- Body of a one-handed pipette; it carries everything and hangs on the index finger. 30,000 a year.
- Datum: its bottom face, on the plunger axis; heights are upward.
- Below: an M19 × 1 nut clamps the shaft against an end face at −8 mm.
- Blow-out spring, 16 mm across, stands at 2 mm. The moving stop above it, 18.6 mm across, must be halted at 9.5 mm.
- Metering unit enters from the top. Its 19.6 mm end reaches down to 16.5 mm; a 2 mm screw, 13.4 mm behind the axis, pulls it onto a face at 22.5 mm.
- Its figures show at the front from 49 to 68.5 mm.
- Ejector: 3 mm pushrod 18.5 mm behind the axis; button halted at 77 mm; arm below reaches 20 mm up and 21 mm back.
- A 10 × 0.6 mm steel disc meets magnetic hangers.
- 35 N thumb push, 0.9 m fall, isopropanol wipes.

The handle needs aligned bores, a thread and a comfortable skin in one piece, so it is a single injection moulding. PC-ABS is chosen for toughness in a fall; alcohol on the stressed neck needs a test.

- The grip is egg-shaped, 36 mm deep and 24 mm wide at the bottom: a 12 mm radius in front round the metering unit, 6 mm behind round the pushrod.
- The inside opens upward with about 0.6° of taper, so a long core draws and the unit slides in.
- The spring's 17 mm pocket widens to 18.9 mm at 9.5 mm height. That step halts the moving stop.
- A 2 mm deck at 20.5 to 22.5 mm carries the unit and guides the pushrod. The arm's pocket lies beneath it.
- The hook reaches 40.7 mm from the axis and curls down to hold the finger, with the disc's pocket underneath.
- The 4.8 mm wide window opening has a ledge all round for a bonded pane.
- Two jaws form the neck's thread, and slides form the side recesses.

The part in FreeCAD (millimetres):

```python
"""Handle."""

import math
import FreeCAD as App
import Part
from FreeCAD import Vector

DRAFT = math.tan(math.radians(0.6))
GATE_FLAT = 0.4  # height of the room for the stub of the pane's gate
BLOWOUT = 5
NOSE_R, BACK_R, BACK_X, BACK_TAPER, WALL = 12, 6, -18, 0.017, 2
TOP, NOTCH_X, NOTCH_Z, NOTCH_LEAN, FLARE_Z, FLARE = 103, -10.5, 94.5, 0.06, 83, 9
HOOK = [  # x, half width, underside, top
    (-12, 10.8, 100.5, 103), (-7, 13, 100.5, 103), (-2, 14.5, 100.5, 103), (3, 15.4, 100.2, 102.9), (8, 15.8, 99.7, 102.6), (13, 15.2, 99, 102),
    (18, 13.3, 98.1, 101.2), (23, 11.2, 97.1, 100.3), (27.8, 10.1, 95.5, 99.1), (32, 9.8, 93.4, 97.5), (35.2, 9.8, 90.7, 95.5), (37.4, 9.8, 87.9, 93.3),
    (38.8, 9.8, 85.7, 91.2), (39.8, 9.5, 84.7, 89.1), (40.4, 8.8, 84.8, 87.3), (40.7, 7.8, 85.3, 86.3)]
DISC_D, DISC_T, DISC_X, DISC_Z, DISC_TILT = 10, 0.6, 28.5, 95, 23
OVAL_X, OVAL_Z, OVAL_L, OVAL_W, OVAL_LINE, OVAL_DEPTH = -1, 51, 48, 18.5, 0.6, 0.25
LABEL_Z, LABEL_H, LABEL_W, LABEL_DEPTH = 4, 7, 15, 0.6
WINDOW_Z, WINDOW_H, WINDOW_W, OPENING_W, WINDOW_LAP, PANE = 49, 19.5, 6.4, 4.8, 2, 1
NECK_D = 19
NECK_L = 8
NECK_BORE = 14.2
FLOOR_Z, SEAT_Z, DECK_Z, SPRING_POCKET, STOP_POCKET = 2, 16.5, 22.5, 17, 18.9
BUTTON_WALL, LEDGE_Z = 1.6, 77
FIXING_D = 2
FIXING_HEAD = 3.8
FOOT_X = -13.4
CYLINDER_D = 19.6
STOP_FLANGE = 2
STOP_Z = SEAT_Z - STOP_FLANGE
SPINE_X = -12.6
PUSHROD_X = -18.5
PUSHROD_D = 3


def half_section(*points):
    """The face through (radius, z) points, to be revolved."""
    return Part.Face(Part.makePolygon([Vector(r, 0, z) for r, z in points + points[:1]]))


def side_prism(*points):
    """The prism across the handle through (x, z) points."""
    face = Part.Face(Part.makePolygon([Vector(x, -20, z) for x, z in points + points[:1]]))
    return face.extrude(Vector(0, 40, 0))


def loft(wires, ruled=False):
    return Part.makeLoft(wires, True, ruled, False, 8)


def polar(r, degrees):
    return r * math.cos(math.radians(degrees)), r * math.sin(math.radians(degrees))


def flank_angle(nose, back):
    """The direction, in degrees, that the flat flank faces."""
    return 90 + math.degrees(math.asin((nose - back) / -BACK_X))


def egg(z, nose, back):
    """The handle's outline at z: a round nose and a round back, joined by flat flanks."""
    flank = flank_angle(nose, back)
    (nx, ny), (bx, by) = polar(nose, flank), polar(back, flank)
    n1, n2 = Vector(nx, -ny, z), Vector(nx, ny, z)
    b1, b2 = Vector(BACK_X + bx, by, z), Vector(BACK_X + bx, -by, z)
    return Part.Wire([
        Part.Arc(n1, Vector(nose, 0, z), n2).toShape(),
        Part.LineSegment(n2, b1).toShape(),
        Part.Arc(b1, Vector(BACK_X - back, 0, z), b2).toShape(),
        Part.LineSegment(b2, n1).toShape()])


def skin(z, under=0):
    return egg(z, NOSE_R + DRAFT * z - under, BACK_R + BACK_TAPER * z - under)


def lining(z):
    return egg(z, lining_r(z), BACK_R - WALL + 0.1 + DRAFT * z)


def lining_r(z):
    return NOSE_R - WALL + DRAFT * z


def grip_section(z, turn=0):
    """A smooth outline of the grip; with turn, so many degrees up the blend under the hook."""
    nose, back = NOSE_R + DRAFT * z, BACK_R + BACK_TAPER * z
    flank = math.radians(flank_angle(nose, back))
    back_arc = back * (math.pi - flank)
    flat = math.sqrt(BACK_X ** 2 - (nose - back) ** 2)
    half = back_arc + flat + nose * flank
    rise, spread = math.sin(math.radians(turn)), 1 - math.cos(math.radians(turn))
    points = []
    for k in range(48):  # evenly spaced along the outline, from the middle of the back
        s = half * min(k, 48 - k) / 24
        t = min(max((s - back_arc) / flat, 0), 1)
        angle = math.pi - min(s, back_arc) / back - max(s - back_arc - flat, 0) / nose
        if k > 24:
            angle = -angle
        out = Vector(math.cos(angle), math.sin(angle), 0)
        p = Vector(BACK_X * (1 - t), 0, 0) + out * (back + t * (nose - back))
        front = max(out.x, 0) ** 2
        side = 1.8 * min(max((p.x + 14) / 12, 0), 1) * spread ** 2
        p = p + out * (FLARE * front * spread + side * (1 - front) + DRAFT * rise * (TOP - z))
        points.append(Vector(p.x, p.y, z + rise * (TOP - 1.4 - 0.185 * p.x - z)))
    curve = Part.BSplineCurve()
    curve.interpolate(Points=points, PeriodicFlag=True, Parameters=[float(k) for k in range(49)])
    return Part.Wire([curve.toShape()])


def hook_section(x, half, under, top):
    """A slot-shaped section of the finger hook."""
    r, mid = (top - under) / 2, (top + under) / 2
    y = half - r
    return Part.Wire([
        Part.LineSegment(Vector(x, -y, under), Vector(x, y, under)).toShape(),
        Part.Arc(Vector(x, y, under), Vector(x, half, mid), Vector(x, y, top)).toShape(),
        Part.LineSegment(Vector(x, y, top), Vector(x, -y, top)).toShape(),
        Part.Arc(Vector(x, -y, top), Vector(x, -half, mid), Vector(x, -y, under)).toShape()])


def grip():
    """The handle's outside: tapered grip, blend and finger hook."""
    outside = loft([grip_section(0), grip_section(FLARE_Z)], ruled=True)
    outside = outside.fuse(loft([grip_section(FLARE_Z, turn) for turn in range(0, 89, 8)]))
    outside = outside.cut(Part.makeBox(100, 100, 20, Vector(-50, -50, TOP - 0.8)))
    outside = outside.fuse(loft([hook_section(*section) for section in HOOK]))
    # notch for the ejector button
    return outside.cut(side_prism((NOTCH_X, NOTCH_Z), (NOTCH_X + 10 * NOTCH_LEAN, NOTCH_Z + 10), (-30, NOTCH_Z + 10), (-30, NOTCH_Z)))


def scoop():
    """Cores out the hook's root; a lip on the metering unit covers it."""
    return loft([Part.Wire([Part.makeCircle(r, Vector(x, 0, z))]) for x, r, z in ((3, 7.5, 89), (6.5, 9.5, TOP + 1))])


def handle_room():
    """The handle's inside: spring pocket, socket for the metering unit's end, the open upper part and the ejector button's guide."""
    room = loft([lining(DECK_Z), lining(TOP + 2)])
    guide = loft([skin(LEDGE_Z, BUTTON_WALL), skin(TOP + 2, BUTTON_WALL)])
    guide = guide.cut(Part.makeBox(50, 50, 50, Vector(SPINE_X, -25, LEDGE_Z - 10)))
    spring, stop, lower = SPRING_POCKET / 2, STOP_POCKET / 2, STOP_Z - BLOWOUT
    socket = half_section((0, FLOOR_Z), (spring - 0.13, FLOOR_Z), (spring, lower), (stop, lower), (stop + 0.12, SEAT_Z - 1), (CYLINDER_D / 2 + 0.07, SEAT_Z - 0.3),
                          (CYLINDER_D / 2 + 0.18, DECK_Z - 0.4), (lining_r(DECK_Z) - 0.05, DECK_Z), (0, DECK_Z)).revolve(Vector(0, 0, 0), Vector(0, 0, 1), 360)
    return room.fuse(guide).fuse(scoop()).fuse(socket)


def nose_cone(under):
    return Part.makeCone(NOSE_R - under, NOSE_R - under + DRAFT * TOP, TOP).rotated(Vector(0, 0, 0), Vector(0, 0, 1), 180)


def rounded_block(z, height, width):
    block = Part.makeBox(10, width, height, Vector(6, -width / 2, z))
    return block.makeFillet(0.5, [e for e in block.Edges if e.BoundBox.XLength > 9])


def front_pocket(depth, *openings):
    """A pocket in the handle's nose, its floor depth under the skin; openings are (z, height, width)."""
    pocket = rounded_block(*openings[0])
    for opening in openings[1:]:
        pocket = pocket.fuse(rounded_block(*opening))
    return pocket.cut(nose_cone(depth))


def oval(inset):
    """An upright elliptic cylinder across the handle."""
    centre = Vector(OVAL_X, -15, OVAL_Z)
    ellipse = Part.Ellipse(centre + Vector(0, 0, OVAL_L / 2 - inset), centre + Vector(OVAL_W / 2 - inset, 0, 0), centre)
    return Part.Face(Part.Wire([ellipse.toShape()])).extrude(Vector(0, 30, 0))


handle = grip().fuse(Part.makeCylinder(NECK_D / 2, NECK_L, Vector(0, 0, -NECK_L)))
handle = handle.cut(handle_room())
handle = handle.cut(Part.makeCone(NECK_BORE / 2, NECK_BORE / 2 - 0.11, NECK_L + FLOOR_Z, Vector(0, 0, -NECK_L)))

# pocket for the ejector arm, up to the deck
deck = DECK_Z - WALL
arm_pocket = loft([skin(0, BUTTON_WALL), egg(deck, NOSE_R - BUTTON_WALL - 0.25, BACK_R - BUTTON_WALL - 0.25)])
arm_pocket = arm_pocket.cut(Part.makeCone(NOSE_R - 0.25, NOSE_R, deck))
arm_pocket = arm_pocket.cut(side_prism((NOTCH_X + DRAFT, -1), (NOTCH_X - DRAFT * (deck + 1), deck + 1), (20, deck + 1), (20, -1)))
pushrod_hole = Part.makeCylinder(PUSHROD_D / 2 + 0.125, WALL, Vector(PUSHROD_X, 0, deck))

# for the metering unit's screw and its driver
driver_hole = Part.makeCone(FIXING_HEAD / 2 + 0.4, FIXING_HEAD / 2 + 0.2, deck, Vector(FOOT_X, 0, 0))
screw_hole = Part.makeCylinder(FIXING_D / 2 + 0.15, DECK_Z, Vector(FOOT_X, 0, 0))
handle = handle.cut(arm_pocket.fuse(driver_hole).removeSplitter())
handle = handle.cut(pushrod_hole).cut(screw_hole)

handle = handle.cut(front_pocket(LABEL_DEPTH, (LABEL_Z, LABEL_H, LABEL_W)))
handle = handle.cut(front_pocket(
    PANE + 0.05,
    (WINDOW_Z - WINDOW_LAP, WINDOW_H + 2 * WINDOW_LAP, WINDOW_W),
    (WINDOW_Z - WINDOW_LAP - GATE_FLAT, WINDOW_LAP, 3)))  # room for the pane's gate
handle = handle.cut(front_pocket(WALL + 1, (WINDOW_Z, WINDOW_H, OPENING_W)))

# oval border on both flanks
border = oval(0).cut(oval(OVAL_LINE))
border = border.cut(loft([skin(0, OVAL_DEPTH), skin(FLARE_Z, OVAL_DEPTH)]))
handle = handle.cut(border)

disc_place = App.Placement(Vector(DISC_X, 0, DISC_Z), App.Rotation(Vector(0, 1, 0), DISC_TILT))
disc = Part.Face(Part.Wire([Part.makeCircle(DISC_D / 2 + 0.17, Vector(-0.13, 0, DISC_T))]))
handle = handle.cut(disc.transformed(disc_place.toMatrix()).extrude(Vector(0, 0, -2)))

result = handle
Part.show(result)
```
